A door's lock lever rests in a cradle when the door is locked. A hinged catch drops over both, and a padlock joins catch and cradle. Design the cradle.

- Lever: flat bar 36 mm high, its faces 25 and 33 mm in front of the door's skin. It pivots 105 mm to one side of the cradle's middle, level with its own mid-height, and must come free when lifted 15°.
- Skin: 2 mm steel with two 6.5 mm holes, one at the lever's mid-height and one 80 mm above. The door is already closed behind it, so rivets are set from the front.
- Catch: 40 mm wide, pivoted at the upper hole on the cradle's front face. Its front plate hangs with its inner face 42 mm off the skin, and has an 8 mm padlock hole 7 mm below the lever's mid-height.
- Misuse: 200 N outward on the unlifted lever, 355 mm from the rod's axis. The cradle is 150 mm from that axis.
- Outdoors; 960 a year.

One strip of 4 mm S235, 46 wide, is laser cut and folded twice: a back on the skin, a shelf under the lever and a lip before it. At 960 a year this needs no tool. It is zinc plated.

The lip ends at the lever's mid-height, 18 above the shelf. Lifted 15°, the lever's lower edge stands at 82 × tan 15° − 18 / cos 15° = 3 mm above the lip at its nearer side, so it comes free.

The lip lies between 37.5 and 41.5 off the skin. That leaves 4.5 to the lever and 0.5 to the catch. A padlock hole in the lip would have the lever right behind it, and no shackle can turn in 4.5 mm. So the hole lies lower, in a 4 mm tab of the same steel, 40 wide, welded under the front fold before plating. The tab lies flush with the lip's face and reaches 40 below the lever's mid-height, where the catch ends too. The weld fills the groove between tab and fold, and is ground flush to keep the 0.5 to the catch. The tab's 8 mm hole is 31 below mid-height, with 5 of steel under it and 37 free behind it. The catch's designer is asked to move the catch's hole down by 24, from 7 to 31 below mid-height. Until that is done the holes don't meet, and the door can't be padlocked.

Pulled without lifting, the lever presses on the lip with 200 × 355 / 150 = 473 N. At the fold this makes 473 × 20 / (46 × 4² / 6) = 77 MPa, well under 235. The lower rivet sits level with the lip's edge, in line with that pull. A straight lip would stand before the lower half of its head and block the riveter, so the lip's edge has a half-round notch of 13 mm radius about the rivet's axis. The lever turns about the rod's axis and so meets the lip aslant, only on the side of the notch farther from the rod. There the lip is 16 wide at 11 below its edge, and has 473 × 11 / (16 × 4² / 6) = 122 MPa. Even if only half the fold's width helps, it has 2 × 77 = 154 MPa, still under 235. The upper rivet is also the catch's pivot, and the back is rounded about it.

The model, in CadQuery:

```python
"""Handle retainer. The cradle that the handle drops into; z = 0 is the handle's middle."""

import cadquery as cq

ROD_OFF = 36
RIVET_HOLE = 6.1
HANDLE_W = 36
RETAINER_W = 46
RETAINER_T = 4
CATCH_Z = 80
RETAINER_LIP = -ROD_OFF - 3.5
PADLOCK_D = 8
PADLOCK_Z = -31
TAB_W = 40
TAB_END = -40
TAB_R = 16
NOTCH_R = 13

t, shelf = RETAINER_T, -(HANDLE_W + RETAINER_T) / 2
top = CATCH_Z + RETAINER_W / 2

# The folded sheet, with inside radius t and outside radius 2 * t
body = (
    cq.Workplane("YZ")
    .polyline([
        (0, top),
        (0, shelf - t / 2),
        (RETAINER_LIP - t / 2, shelf - t / 2),
        (RETAINER_LIP - t / 2, 0),
        (RETAINER_LIP + t / 2, 0),
        (RETAINER_LIP + t / 2, shelf + t / 2),
        (-t, shelf + t / 2),
        (-t, top),
    ])
    .close()
    .extrude(RETAINER_W / 2, both=True)
)
body = body.edges("|X").filter(lambda e: abs(e.Center().z - (shelf + t / 2)) < 1e-3).fillet(t)
body = body.edges("|X and <Z").fillet(2 * t)

# The round top
rounded = (
    cq.Workplane("XZ")
    .center(0, CATCH_Z / 2 - 30)
    .slot2D(CATCH_Z + 60 + RETAINER_W, RETAINER_W, 90)
    .extrude(60)
)

rivets = (
    cq.Workplane("XZ")
    .pushPoints([(0, z) for z in (0, CATCH_Z)])
    .circle(RIVET_HOLE / 2)
    .extrude(t)
)
# Lets the riveter reach the lower rivet
notch = (
    cq.Workplane("XZ", origin=(0, -ROD_OFF, 0))
    .circle(NOTCH_R)
    .extrude(10)
)

# The padlock's tab, flush with the lip's face; its top is drawn into the fold, as the weld fills the groove there
tab = (
    cq.Workplane("XZ", origin=(0, RETAINER_LIP + t / 2, 0))
    .center(0, (shelf + t / 2 + TAB_END) / 2)
    .rect(TAB_W, shelf + t / 2 - TAB_END)
    .extrude(t)
)
tab = tab.edges("|Y and <Z").fillet(TAB_R)
padlock = (
    cq.Workplane("XZ", origin=(0, -ROD_OFF, PADLOCK_Z))
    .circle(PADLOCK_D / 2)
    .extrude(10)
)

result = body.intersect(rounded).union(tab).cut(rivets).cut(notch).cut(padlock)
```
